- Fourteen lines rise through a cast floor in a robot's turret. Below it they flex as the robot turns; above it they must lie still. This part grips them there, keeps them off the iron and shuts out dust.
- The opening, as cast, is 32 mm (x) by 92 mm (y) with R12 corners. It is 17 mm deep above a shoulder 2.5 mm wide.
- From the opening's centre, the rear row at x = −6 has 7 mm cables at y = ±5, ±15, ±25 and +35, and a 6 mm gas hose at −35.
- The front row at x = +5 has 7 mm cables at y = ±5, ±25 and ±35.
- Some cables already have their plugs on when they are laid.
- Oil mist and grease are about.
- Needed: 1,000 a year.

The part must seal a rough cast opening and grip lines whose plugs won't pass a hole. NBR does the first: it stands grease and yields to the casting. The block is drawn 1 mm larger than the opening all round, 34 × 94 mm, so it is squeezed in and stays on the shoulder without fasteners. That squeeze also closes the holes, which are cut to the lines' own diameters, onto the cables.

From each hole a 0.5 mm slit runs to the nearer long side, so a cable is pressed in sideways, plug and all. Rear holes open to the rear and front holes to the front, so no slit crosses another hole.

It is 12 mm thick, which fits within the 17 mm depth. At least 3 mm of rubber is left between neighbouring cables. The outline is flat, so it is cut from sheet by water jet and needs no mould. A laser would char rubber this thick, and its fumes are toxic.

The model, in build123d:

```python
"""Floor grommet. x and y are measured from the axis that the turret turns on, so the opening's centre lies at x = -127, y = 0; z = 0 on the shoulder."""

import math
from build123d import *

def polar(radius, angle, about=(0, 0)):
    return about[0] + radius * math.cos(math.radians(angle)), about[1] + radius * math.sin(math.radians(angle))


def pad(x0, x1, y0, y1, r):
    """The four corner circles of a rounded rectangle."""
    return [(x1 - r, y1 - r, r), (x0 + r, y1 - r, r), (x0 + r, y0 + r, r), (x1 - r, y0 + r, r)]


def tangents(circles, grow=0):
    """Where a band round circles (x, y, r) meets and leaves each one, anticlockwise; a negative r is a hollow."""
    normals = []
    for (x0, y0, r0), (x1, y1, r1) in zip(circles, circles[1:] + circles[:1]):
        normals.append(math.degrees(math.atan2(y1 - y0, x1 - x0) - math.acos((r0 - r1) / math.hypot(x1 - x0, y1 - y0))))
    arcs = []
    for (x, y, r), into, out in zip(circles, normals[-1:] + normals, normals):
        sweep = (out - into) % 360 - 360 * (r < 0)
        arcs.append([polar(r + grow, into + sweep * part, (x, y)) for part in (0, 0.5, 1)])
    return arcs


def band(circles, grow=0):
    """The face inside a band of straights and arcs round circles, grown by so much."""
    if len(circles) == 1:
        return Face(Wire.make_circle(circles[0][2] + grow, Plane(circles[0][:2])))
    arcs, edges = tangents(circles, grow), []
    for arc, following in zip(arcs, arcs[1:] + arcs[:1]):
        edges += [Edge.make_three_point_arc(*arc), Edge.make_line(arc[2], following[0])]
    return Face(Wire(edges))


GAS_D = 6
FLEX_D = 7
GROMMET_T, GROMMET_SQUEEZE, SLIT = 12, 1, 0.5
FLOOR_SLOT = pad(-143, -111, -46, 46, 12)
FLOOR_ROWS = (-133, -122)
STRANDS = [
    (polar(FLEX_D * (angle is not None), angle or 0), (FLOOR_ROWS[row], y))
    for angle, row, y in ((300, 0, 35), (240, 1, 35), (0, 0, 25), (180, 1, 25), (None, 0, 15), (60, 0, 5), (120, 1, 5))
]
FLOOR_CABLES = [  # the servo cables on the far side; the gas hose and the six welding cores on the near side
    (x, way * y, GAS_D if (way, k) == (-1, 0) else FLEX_D, 180 * (x == FLOOR_ROWS[0])) for way in (1, -1) for k, (_, (x, y)) in enumerate(STRANDS)
]
opening = FLOOR_SLOT
cables = FLOOR_CABLES

with BuildPart() as grommet:
    with BuildSketch():
        add(band(opening, GROMMET_SQUEEZE))
        for x, y, d, slit in cables:
            with Locations(Pos(x, y) * Rot(0, 0, slit)):
                Circle(d / 2, mode=Mode.SUBTRACT)
                Rectangle(30, SLIT, align=(Align.MIN, Align.CENTER), mode=Mode.SUBTRACT)
    extrude(amount=GROMMET_T)

result = grommet.part
```
